Closes the electronics end of a 48 V motor unit to IP20. Heights run rearward from the outer circuit board's face; x and y from the axis, seen from behind.

- Housing: rim at height −0.2. Outside flats at 42.5 mm, corners stepped in to 29 mm; inside flats at 40.4 mm. The cover must centre there.
- Four M3 threaded standoffs, 6 mm high, at (±23, ±23).
- Terminal headers: 34 × 15 mm together, 9 mm high, at (0, 25.5). Their plugs, 17 mm wide, seat on the rims.
- Two RJ45 sockets, 16.2 × 16.5 mm, 13 mm high, at (−8.5, −24) and (10.5, −24).
- Reachable from outside: a rotary switch at (29, 1) and a slide switch at (29, −11). Visible: a lamp at (−29, −5).
- Flame-rated, indoors, up to 75 °C.
- 5,000 a year.

Ten openings and a skirt in one piece call for moulding; a metal cap would need each window cut. Flame-rated PA6 with glass fibre suits the heat and needs no paint.

The floor lies on the standoffs and is 1.8 mm thick, so its outside is at 7.8 mm. The headers reach 9 mm, and their wider plugs seat clear of the cover. Windows leave 0.4 mm round headers and sockets, which meets IP20. The slide switch has a 7 × 4 mm window, the rotary switch a 5 mm hole and the lamp one of 2.5 mm. Four 3.4 mm holes pass the M3 screws.

The skirt stops 0.2 mm short of the housing, so the floor always rests on the standoffs. Eight ribs inside it run on as 2 mm tongues. They enter the housing's rim with 0.15 mm of play and centre the cover. The outside continues the housing's stepped corners and leans 0.75° for the mould.

The part in build123d (millimetres):

```python
"""Rear cover. A moulded cap; z = 0 is the inside of its floor, which lies on the standoffs."""

import math
from build123d import *

FRAME = 86  # NEMA 34
REAR_L = 35
COVER_L = 8
CHANNEL, CHANNEL_R, EDGE_R = 29.5, 5.5, 4  # the corner channels clear the mounting screws
REAR_DRAFT = 0.75
HALF = FRAME / 2
LUG_DRAFT = 6
STOCK = 0.5
POST_AT = 23
HEADER_W = 15
BUS_AT, BUS_SIZE = [(-8.5, -24), (10.5, -24)], (16.2, 16.5, 13)  # off centre, so that the cover passes them only one way round
ADDRESS_AT, TERMINATION_AT, LAMP_AT = (29, 1), (29, -11), (-29, -5)
COVER_T = 1.8
COVER_GAP = 0.2
COVER_R = 0.8
COVER_HOLE = 3.4
WINDOW_PLAY = 0.4
TONGUE_Y, TONGUE_T, TONGUE_W, TONGUE_H, TONGUE_PLAY = 20, 1.2, 1.4, 2, 0.15  # eight tongues centre the cover in the housing's rim
PLUG_Y = 25.5
PLUG_SPAN = 34


def turned(point, angle):
    """A point or corner turned about the axis."""
    c, s = math.cos(math.radians(angle)), math.sin(math.radians(angle))
    return (point[0] * c - point[1] * s, point[0] * s + point[1] * c, *point[2:])


def four(*corners):
    """The corners of one quarter, repeated round the axis."""
    return [turned(p, a) for a in range(0, 360, 90) for p in corners]


def row(count, pitch):
    return [(k - (count - 1) / 2) * pitch for k in range(count)]


def notched(half, step, edge_r, root_r):
    """A square with its corners stepped in."""
    return four((half, step, edge_r), (step, step, root_r), (step, half, edge_r))


OUTLINE = notched(HALF, CHANNEL, EDGE_R, CHANNEL_R)
TUB = notched(40.4, 26.9, 2.5, 8)
POSTS = four((POST_AT, POST_AT))
WINDOWS = [((0, PLUG_Y), PLUG_SPAN + 2 * WINDOW_PLAY, HEADER_W + 2 * WINDOW_PLAY),
           *((at, BUS_SIZE[0] + 2 * WINDOW_PLAY, BUS_SIZE[1] + 2 * WINDOW_PLAY) for at in BUS_AT), (TERMINATION_AT, 7, 4)]
WINDOW_R = 0.75
PEEPHOLES = [(ADDRESS_AT, 5), (LAMP_AT, 2.5)]


def shape(corners, z=0):
    """A face through corners with their radii, at height z."""
    with BuildSketch(Plane.XY.offset(z)) as sketch:
        Polygon(*[p[:2] for p in corners], align=None)
        for x, y, r in (p for p in corners if len(p) > 2):
            fillet(sketch.vertices().sort_by_distance((x, y, 0))[0], r)
    return sketch.sketch


def rise(length, draft):
    return length * math.tan(math.radians(draft))


def inset(corners, by):
    """Counter-clockwise corners, moved inward."""
    moved = []
    for a, b, c in zip(corners[-1:] + corners, corners, corners[1:] + corners):
        into, out = (Vector(b[:2]) - Vector(a[:2])).normalized(), (Vector(c[:2]) - Vector(b[:2])).normalized()
        at = Vector(b[:2]) + Vector(0, 0, 1).cross(into + out) * (by / (1 + into.dot(out)))
        moved.append((at.X, at.Y, *(r - by * math.copysign(1, into.cross(out).Z) for r in b[2:])))
    return moved


def drafted(corners, start, end, draft):
    """The two ends of a prism that narrows by its draft from z = start to z = end."""
    return [shape(corners, start), shape(inset(corners, rise(abs(end - start), draft)), end)]


def floor_edges(builder, z):
    return builder.edges().filter_by_position(Axis.Z, z - 0.01, z + 0.01)


COVER = inset(OUTLINE, rise(REAR_L + STOCK + COVER_GAP, REAR_DRAFT))
COVER_RIM = COVER_T + COVER_GAP - COVER_L


def cover_body():
    """The cover's outside, which carries the housing's flats and channels on to the back."""
    with BuildPart() as body:
        loft(drafted(COVER, COVER_RIM, COVER_T, REAR_DRAFT), ruled=True)
        fillet(floor_edges(body, COVER_T), COVER_R)
    return body.part


seat = TUB[0][0] - TONGUE_PLAY
with BuildPart() as cover:
    add(cover_body())
    loft(drafted(inset(COVER, COVER_T), COVER_RIM, 0, REAR_DRAFT), ruled=True, mode=Mode.SUBTRACT)
    fillet(floor_edges(cover, 0), COVER_R / 2)
    # Ribs inside the skirt, which run on past the rim as tongues
    for angle in range(0, 360, 90):
        for y in row(2, 2 * TONGUE_Y):
            ribs = [(seat - TONGUE_W, y - TONGUE_T / 2), (seat + 1, y - TONGUE_T / 2), (seat + 1, y + TONGUE_T / 2), (seat - TONGUE_W, y + TONGUE_T / 2)]
            tongue = [(min(a, seat), b) for a, b in ribs]
            loft(drafted([turned(p, angle) for p in ribs], COVER_RIM, COVER_T / 2, -REAR_DRAFT), ruled=True)
            loft(drafted([turned(p, angle) for p in tongue], COVER_RIM, COVER_RIM - TONGUE_H, LUG_DRAFT), ruled=True)
    with BuildSketch():
        for at, length, width in WINDOWS:
            with Locations(at):
                RectangleRounded(length, width, WINDOW_R)
        for at, d in PEEPHOLES:
            with Locations(at):
                Circle(d / 2)
    extrude(amount=COVER_T, mode=Mode.SUBTRACT)
    with Locations(POSTS):
        Hole(COVER_HOLE / 2)

result = cover.part
```
